A hand truck's two uprights need tying together near the top and bracing back to the axle on both sides. Design that brace; one truck uses one set, 4,000 a year.

From the floor, the middle plane and the uprights' axes: the uprights are 30 mm tubes at ±193, straight up to 938. The axle is a 20 mm bar, 180 behind and 130 high. Tyres, 260 across, turn on it, with their inner faces at ±166. Two back bars rise from below at ±63 and end on the brace.

A pull at the handles puts up to 1.6 kN along each side's brace, in compression. Each back bar pushes backward with up to 600 N. Everything is welded, and the truck stands in the rain.

One bent tube can do both jobs, with a crown between the uprights and two legs down to the axle. That saves two joints. I use S355 tube, 19 × 1.2, powder coated with the frame.

The back bars load the crown about 111 mm inside its joints: 600 N × 111 mm on a section of 281 mm³ is 237 MPa, two thirds of yield. A leg some 710 long buckles at about 11 kN, nearly seven times its load.

The shoulders have a radius of 57, three diameters, and touch the uprights from behind at 835 high. The crown is rolled to a gentle 650.

From the shoulders the legs lean inward by 3.1 degrees and reach the axle at ±136. Straight down, their outer sides would be at 184, inside the tyres. Their ends are notched to sit on the axle. Since the welds close both ends, a 4 mm hole vents the tube during welding and coating. It sits under the middle of the crown and faces down, also when the truck is tipped, so rain stays out. In the back of a leg, 40 above the lower end, it would face slightly upward while the truck stands, let rain in and keep over 30 mm of water above the axle. The back bars bend the crown backward, so its underside is stressed least: about 100 MPa beside the hole and at most three times that at its edge, 300 against a yield of 355. The legs have no drain, so the frame hangs upright in the wash before coating, and the oven dries what little gets in.

The model, in OpenSCAD:

```openscad
// Arch.

$fn = 96;
TUBE_FN = 40;
SHOULDER_STEPS = 20;
CROWN_STEPS = 10;

TUBE_D = 19;
LIGHT_WALL = 1.2;
VENT_D = 4;  // under the crown's middle, where rain stays out; the tube is shut at both ends
TYRE_D = 260;
AXLE_D = 20;
AXLE_Y = 180;
AXLE_Z = TYRE_D / 2;
STAY_SHORT = 5.5;
CROWN_Y = 2.6;
CROWN_Z = 891;
CROWN_R = 650;
CROWN_ARC = 7.5;
SHOULDER_X = 175;
SHOULDER_R = 3 * TUBE_D;
STAY_SPLAY = 3.1;
ARCH_H = norm([AXLE_Y - CROWN_Y, CROWN_Z - AXLE_Z]);

// Points on an arc, each as [x, y, angle of the outward normal].
function arc(x, y, r, from, to, steps) = [
    for (i = [0 : steps])
        let (a = from + (to - from) * i / steps)
            [x + r * cos(a), y + r * sin(a), a]
];

// A circle of points across the path.
function ring(p, r) = [
    for (j = [0 : TUBE_FN - 1])
        let (t = 360 * j / TUBE_FN)
            [p[0] + r * cos(t) * cos(p[2]), p[1] + r * cos(t) * sin(p[2]), r * sin(t)]
];

// The skin runs along the outside of the path and back through the bore.
module bent_tube(path, d = TUBE_D, wall = LIGHT_WALL) {
    last = len(path) - 1;
    rings = 2 * len(path);
    points = [
        for (i = [0 : last]) each ring(path[i], d / 2),
        for (i = [0 : last]) each ring(path[last - i], d / 2 - wall)
    ];
    faces = [
        for (i = [0 : rings - 1], j = [0 : TUBE_FN - 1])
            let (
                a = i * TUBE_FN,
                b = (i + 1) % rings * TUBE_FN,
                k = (j + 1) % TUBE_FN
            )
            each [[a + j, a + k, b + k], [a + j, b + k, b + j]]
    ];
    polyhedron(points = points, faces = faces, convexity = 6);
}

// From the middle of the crown down through its underside.
module vent() {
    translate([0, ARCH_H, 0])
        rotate([90, 0, 0])
            cylinder(d = VENT_D, h = TUBE_D);
}

// In its own plane, with the axle on the x axis.
function arch_path() =
    let (
        straight = (SHOULDER_X - SHOULDER_R - (CROWN_R - SHOULDER_R) * sin(CROWN_ARC)) / cos(CROWN_ARC),
        crown_y = ARCH_H - CROWN_R * (1 - cos(CROWN_ARC)),
        centre_x = SHOULDER_X - SHOULDER_R,
        centre_y = crown_y - straight * sin(CROWN_ARC) - SHOULDER_R * cos(CROWN_ARC),
        low = [
            centre_x + SHOULDER_R * cos(STAY_SPLAY),
            centre_y - SHOULDER_R * sin(STAY_SPLAY)
        ],
        stay = low[1] / cos(STAY_SPLAY) - STAY_SHORT,
        foot = [low[0] - stay * sin(STAY_SPLAY), low[1] - stay * cos(STAY_SPLAY)]
    )
    concat(
        [[foot[0], foot[1], -STAY_SPLAY]],
        arc(centre_x, centre_y, SHOULDER_R, -STAY_SPLAY, 90 - CROWN_ARC, SHOULDER_STEPS),
        arc(0, ARCH_H - CROWN_R, CROWN_R, 90 - CROWN_ARC, 90 + CROWN_ARC, CROWN_STEPS),
        arc(-centre_x, centre_y, SHOULDER_R, 90 + CROWN_ARC, 180 + STAY_SPLAY, SHOULDER_STEPS),
        [[-foot[0], foot[1], 180 + STAY_SPLAY]]
    );

module axle() {
    rotate([0, 90, 0])
        cylinder(d = AXLE_D, h = 2 * (SHOULDER_X + TUBE_D), center = true);
}

difference() {
    bent_tube(arch_path());
    union() {
        vent();
        axle();
    }
}
```
